In a robot's wrist, two slim shafts run in pairs of small ball bearings. Something must keep the bearings' inner rings apart while a screw at the shaft's end clamps the whole row.
- Shaft: 8 mm, ground.
- Gap between inner rings: 12 mm on one shaft and 24 mm on the other. One piece should serve both.
- Inner rings: 8 mm bore, with a flat face out to 11.5 mm; beyond that come the seals, which must stay free.
- Outer rings: each pair sits against the two ends of a fixed shoulder, 12 mm long on one shaft and 24 mm on the other.
- Clamping force: about 2 kN from an M3 screw.
- It turns with the shaft, lightly greased.
- Three go into each arm, so 900 a year.

One 12 mm tube serves both shafts: a single piece fills the short gap and two in a row fill the long one.

The outside is 11 mm, which keeps 0.25 mm inside the edge of the ring's face, so the spacer can't rub a seal. The bore is 8.2 mm and slides over the ground shaft without marking it. Centring doesn't matter, as only the end faces work.

These bear 2,000 N on π/4 × (11² − 8.2²) = 42 mm², or 47 MPa. C45 hardly notices that, and unlike plastic it won't creep and let the screw go slack.

The ends must be square, or the clamped row would bend the shaft. Each piece is therefore turned from bar, parted off and faced to length, then blackened against rust.

The length counts as well. The shoulder holds the outer rings apart, so a row of spacers shorter than that would send the screw's 2 kN through the balls, which bear less than half of it. Each piece is faced to 12 mm +0.02/0, and the shoulders may be no longer than 12 and 24 mm. What is left over is a few hundredths of end play.

The model, in CadQuery:

```python
"""Spacer."""

import cadquery as cq

WRIST_SHAFT = 8
SPACER = 12

result = (
    cq.Workplane("XY")
    .circle(5.5)
    .circle(WRIST_SHAFT / 2 + 0.1)
    .extrude(SPACER)
)
```
